A small brushed motor drives the first gear of a cat toy's wheel drive; this pinion sits on its shaft. The motor's front face is the datum.

- Shaft: 1.0 mm, knurled, ending at 4.0 mm. No other fastening has room.
- A fixed plate round the shaft ends at 1.4 mm.
- Mating gear: acetal, 28 teeth, module 0.3, 20° pressure angle, profile shift -0.5. Its teeth lie from 1.9 to 3.1 mm and float by 0.15 mm either way.
- Centre distance 5.53 ±0.05 mm; ratio 3.11 to 1.
- Speed 14,000 rpm; torque 0.1 mN m running, 0.55 mN m at stall.
- Greased once, for life.
- 120,000 a year.

The ratio gives 28 / 3.11 = 9 teeth. Unshifted, fewer than 17 teeth of 20° are undercut; a shift of (17 - 9) / 17 = 0.47 cures that, so I use 0.5, which also suits the mating gear's -0.5.

The root is then 2.1 mm across. With a 0.96 mm bore, 0.57 mm of wall is left to hold the 0.04 mm press on the knurl. A lead-in at the bore's mouth starts it on the shaft.

At stall the tooth force is 0.55 / 1.35 = 0.41 N, which is small for 1.2 mm of face. Wear matters more at this speed, so the pinion is PA6 against the acetal gear. It is injection moulded with a pin gate on its outer face.

It runs from 1.5 to 3.7 mm: clear of the plate by 0.1 mm, and beyond the mating teeth at both ends, so the gear's float costs no contact.

The part in CadQuery (millimetres):

```python
"""Pinion. The motor's front face is at z = 5.4, and z points away from the motor."""

import math
import cadquery as cq


def polar(r, angle):
    return r * math.cos(math.radians(angle)), r * math.sin(math.radians(angle))


SHAFT_D = 1
MODULE = 0.3
SHIFT = 0.5
PINION_FORM = (0.94, 1.5)  # addendum and dedendum in modules: the wheels' long teeth mesh from 0.04 under to 0.19 over their centres
PINION_TEETH = 9
STAGE_Z = ((7.3, 8.5), (9.1, 10.4), (11, 12.5))  # faces of the drive's three wheels, of which the first is the mating gear
LEAD_IN = 0.3
PRESS = 0.04


def tan(angle):
    return math.tan(math.radians(angle))


def bore(d, mouth, floor, lead=LEAD_IN):
    """A hole with a lead-in at its mouth."""
    step = math.copysign(lead, floor - mouth)
    profile = [(0, mouth), (d / 2 + lead * tan(30), mouth), (d / 2, mouth + step), (d / 2, floor), (0, floor)]
    return cq.Workplane("XZ").polyline(profile).close().revolve(360, (0, 0), (0, 1))


def teeth(count, z):
    """Involute spur teeth of 20 degrees; the pinions are shifted out."""
    addendum, dedendum = PINION_FORM
    pitch = MODULE * count / 2
    base, tip, root = pitch * math.cos(math.radians(20)), pitch + MODULE * (addendum + SHIFT), pitch - MODULE * (dedendum - SHIFT)
    involute = lambda r: math.tan(a := math.acos(min(base / r, 1))) - a
    half = lambda r: math.degrees(MODULE * (math.pi / 2 + 2 * SHIFT * tan(20)) / (2 * pitch) + involute(pitch) - involute(r))
    radii = [base + (tip - base) * f for f in (0, 0.15, 0.4, 0.7, 1)]
    outline = cq.Workplane("XY", origin=(0, 0, z)).moveTo(*polar(base, -half(base)))
    for k in range(count):
        a, b = k * 360 / count, (k + 1) * 360 / count
        outline = (
            outline.spline([polar(r, a - half(r)) for r in radii[1:]], includeCurrent=True)
            .lineTo(*polar(tip, a + half(tip)))
            .spline([polar(r, a + half(r)) for r in radii[-2::-1]], includeCurrent=True)
            .threePointArc(polar(root, (a + b) / 2), polar(base, b - half(base)))
        )
    return outline.close()


low, high = STAGE_Z[0][0] - 0.4, STAGE_Z[0][1] + 0.6
result = teeth(PINION_TEETH, low).extrude(high - low).cut(bore(SHAFT_D - PRESS, low, high))
```
